The hoist uses four of these per set, 20,000 a year: a wheel that turns 10 mm three-strand manila through half a turn. It runs freely on a fixed 9.3 mm steel axle, in a room 16 mm wide between flat plates.

Measured from the axle's centre, a post stands 24.5 mm away on one side. On the other side, where the rope goes round, solid metal begins at 27 mm. Its corner with one of the plates is filled to a 6 mm radius, so at the face of that plate it begins at 21.4 mm. The rope must not rub there, nor slip down beside the wheel when it goes slack.

Each wheel carries up to 600 N while hauling and 1,000 N in the overload test. Speeds are those of a hand on a rope. Expect rain, dirt and an occasional drop of oil. Cost matters more than the last bit of friction.

At hand speed a plain bore will do: 1,000 N over 9.3 × 14.5 mm is 7.4 MPa. Cast iron runs well on an oiled steel axle and needs no bushing, so the wheel is one iron casting with a reamed 9.5 mm bore.

The space for the rope sets the diameter. With the rope's centre at 20 mm radius, its outside is at 25 mm, 2 mm clear of the solid metal. The rim is 45 mm across and clears the post by 2 mm. It also clears the filled corner, but only by 0.2 mm when the hub lies against that plate.

The groove has a 5.25 mm radius to support the rope, and sides that flare by 8 degrees to let it in and out. It is undercut along the axis and would not draw from the sand, so it is turned, together with the faces.

The hub is 14.5 mm wide and the rim 14 mm. The hub therefore takes the rubbing, and the 1 mm gap beside the rim is too small for the rope. A 9 mm web saves iron between them.

The part in OpenSCAD (millimetres):

```openscad
/* Sheave. */

$fn = 96;

ROPE_D = 10;
ROOT_R = 2;
SHEAVE_D = 45;
SHEAVE_W = 14;
HUB_D = 15;
HUB_W = 14.5;
WEB_D = 27;
WEB_T = 9;
PITCH_R = 20;
GROOVE_R = ROPE_D / 2 + 0.25;
GROOVE_FLARE = 8;
LIP_R = 0.5;
AXLE_HOLE = 9.5;

function polar(r, angle) = r * [cos(angle), sin(angle)];

function unit(v) = v / norm(v);

// Points along an arc, both ends included
function arc(centre, r, start, sweep) =
    let (n = ceil($fn * abs(sweep) / 360))
    [for (i = [0 : n]) centre + polar(r, start + sweep * i / n)];

// Arc that rounds corner b on the way from a to c
function fillet(a, b, c, r) =
    let (
        u = unit(a - b),
        v = unit(c - b),
        half = acos(u * v) / 2,
        centre = b + unit(u + v) * r / sin(half),
        from = b + u * r / tan(half) - centre,
        turn = sign(cross(-u, v))
    )
    arc(centre, r, atan2(from.y, from.x), turn * (180 - 2 * half));

web = [[HUB_D / 2 + 1, WEB_T / 2], [WEB_D / 2 - 2, WEB_T / 2]];
hub = [[AXLE_HOLE / 2, HUB_W / 2], [HUB_D / 2, HUB_W / 2]];
rim = [[WEB_D / 2, SHEAVE_W / 2], [SHEAVE_D / 2, SHEAVE_W / 2]];

// The flare leaves the groove at root and meets the rim at lip
root = [PITCH_R, 0] + polar(GROOVE_R, 90 + GROOVE_FLARE);
lip = root + (SHEAVE_D / 2 - root.x) * [1, tan(GROOVE_FLARE)];

side = concat(
    hub,
    fillet(hub[1], web[0], web[1], ROOT_R),
    fillet(web[0], web[1], rim[0], ROOT_R),
    [rim[0]],
    fillet(rim[0], rim[1], lip, LIP_R),
    fillet(rim[1], lip, root, LIP_R)
);

groove = arc([PITCH_R, 0], GROOVE_R, 90 + GROOVE_FLARE, 180 - 2 * GROOVE_FLARE);

module profile() {
    polygon(concat(
        side,
        groove,
        [for (i = [len(side) - 1 : -1 : 0]) [side[i].x, -side[i].y]]
    ));
}

module sheave() {
    rotate_extrude() profile();
}

sheave();
```
